This part carries a rover's wheel and turns it from a strain wave gear. Distances run from the gear cup's mounting face toward the wheel.

- Gear cup: 16 mm bore, 4 mm thick boss, eight M5 × 16 screws on a 24 mm circle.
- Two angular contact bearings, 60 mm bore, from 4 to 24 mm. The wheel's middle plane is at 14 mm.
- A ring 4 mm thick, bored 40.5 mm, clamps them from the gear side with six M3 screws on 53 mm. The bearings must stand 0.5 mm proud of their seat.
- A PTFE-faced seal lip runs on 65 mm, between 25 and 30 mm.
- Wheel hub: its face is at 81 mm, with a 20 mm bore right through its 4 mm floor and eight M5 screws on a 34 mm circle.
- Loads: 55 N m of torque, and across the axis in the wheel's middle plane 364 N of pull and, at right angles to it, 188 N as the wheel's share of the rover's 115 kg.
- Abrasive sand outside the seal.
- Twelve a year; low mass matters.

Everything on this shaft is concentric, so it is turned, with the seats that centre the gear and bearings kept true to 0.03 mm. The stresses are low, and 7075 saves weight against steel while giving good threads.

The bearing seat is 60 mm and starts 0.5 mm inside the first ring, so the clamp ring presses on the bearing and not on the shaft. A 65 mm shoulder backs the second ring and also carries the seal. It is hard anodised, because sand under the lip would score bare aluminium.

Beyond the seal the shaft narrows to 32 mm. There 55 N m gives 9 MPa of shear, and the wheel's pull and weight, together 410 N and 49 mm from the far end of the waist, bend it with 6 MPa.

A head of 48 mm, 18 mm thick, takes the hub's screws in threads 13 mm deep. A pilot of 19.96 mm centres the hub.

CAD program (FreeCAD, mm):

```python
"""Wheel shaft. z runs toward the wheel, and the gear cup's mounting face is at z = 28.

HUB_FLOOR is the hub's face, counted from the wheel's middle plane against z.
"""

import math
import FreeCAD as App
import Part
from FreeCAD import Vector

PITCH = {3: 0.5, 4: 0.7, 5: 0.8, 6: 1.0}
SLIP = 0.04  # a pilot is so much under its bore
SNUG = 0.01  # and one that centres a gear so much
NIP = 0.5  # bearing rings stand so far proud of their seat, so that what is screwed over them clamps them
LEAD = 0.5  # lead-in chamfer
HUB_FLOOR = -67
HUB_PILOT = 20
HUB_PCD = 34
HUB_SCREWS = 8
HUB_RECESS_D = 48
CUP_END = 28
HUB_GEAR = {"cup_bore": 16, "cup_pcd": 24, "cup_m": 5}
CUP_SCREWS = 8
NOSE_D = 40
RETAINER_T = 4
RETAINER_SCREWS = 6
RETAINER_PCD = 53
RING_BORE = 60
RING_W = 10
RING_Z = CUP_END + RETAINER_T
SEAL_Z = RING_Z + 2 * RING_W
SEAL_BORE = 65
OUTPUT_Z = 63
HUB_GEAR_X = RING_Z + RING_W  # the bearings meet on the wheel's middle plane
SHAFT_WAIST_D = 32
SHAFT_HEAD_L = 18


def journal(gear):
    pilot = gear["cup_bore"] - SNUG
    return [(0, CUP_END - 3), (pilot, CUP_END - 3, LEAD), (pilot, CUP_END), (NOSE_D, CUP_END, LEAD), (NOSE_D, RING_Z + NIP),
            (RING_BORE, RING_Z + NIP, LEAD), (RING_BORE, SEAL_Z), (SEAL_BORE, SEAL_Z, LEAD), (SEAL_BORE, OUTPUT_Z, LEAD)]


WHEEL_FACE = HUB_GEAR_X - HUB_FLOOR
WHEEL_SHAFT_SECTION = [
    *journal(HUB_GEAR), (SHAFT_WAIST_D, OUTPUT_Z), (SHAFT_WAIST_D, WHEEL_FACE - SHAFT_HEAD_L), (HUB_RECESS_D, WHEEL_FACE - SHAFT_HEAD_L),
    (HUB_RECESS_D, WHEEL_FACE, LEAD), (HUB_PILOT - SLIP, WHEEL_FACE), (HUB_PILOT - SLIP, WHEEL_FACE + 5, LEAD), (0, WHEEL_FACE + 5)]
UP = Vector(0, 0, 1)
DOWN = Vector(0, 0, -1)


def polar(radius, angle, z=0):
    return Vector(radius * math.cos(math.radians(angle)), radius * math.sin(math.radians(angle)), z)


def bolt_circle(pcd, count, z, start=0):
    return [polar(pcd / 2, start + 360 * k / count, z) for k in range(count)]


def drill(part, spots, way, d, depth):
    """Holes at the spots of a face that looks along way."""
    return part.cut([Part.makeCylinder(d / 2, depth, spot, way * -1) for spot in spots])


def tap(part, spots, way, m, depth):
    """Blind threads; the core hole runs three pitches further."""
    part = drill(part, spots, way, m - PITCH[m], depth + 3 * PITCH[m])
    return drill(part, spots, way, m, depth)


def half_section(corners):
    """The face of a turned section, to revolve about z."""
    spots = [Vector(c[0] / 2, 0, c[1]) for c in corners]
    points = []
    for k, corner in enumerate(corners):
        if len(corner) == 3:
            for neighbour in (spots[k - 1], spots[k + 1]):
                points.append(spots[k] + (neighbour - spots[k]).normalize() * corner[2])
        else:
            points.append(spots[k])
    return Part.Face(Part.makePolygon(points + points[:1]))


def retainer_screws(pcd, z):
    return bolt_circle(pcd, RETAINER_SCREWS, z)


def journal_holes(part, gear):
    part = tap(part, bolt_circle(gear["cup_pcd"], CUP_SCREWS, CUP_END), DOWN, gear["cup_m"], 14)
    return tap(part, retainer_screws(RETAINER_PCD, RING_Z + NIP), DOWN, 3, 7)


shaft = half_section(WHEEL_SHAFT_SECTION).revolve(Vector(0, 0, 0), UP, 360)
shaft = journal_holes(shaft, HUB_GEAR)
shaft = tap(shaft, bolt_circle(HUB_PCD, HUB_SCREWS, WHEEL_FACE), UP, 5, 13)

result = shaft
Part.show(result)
```
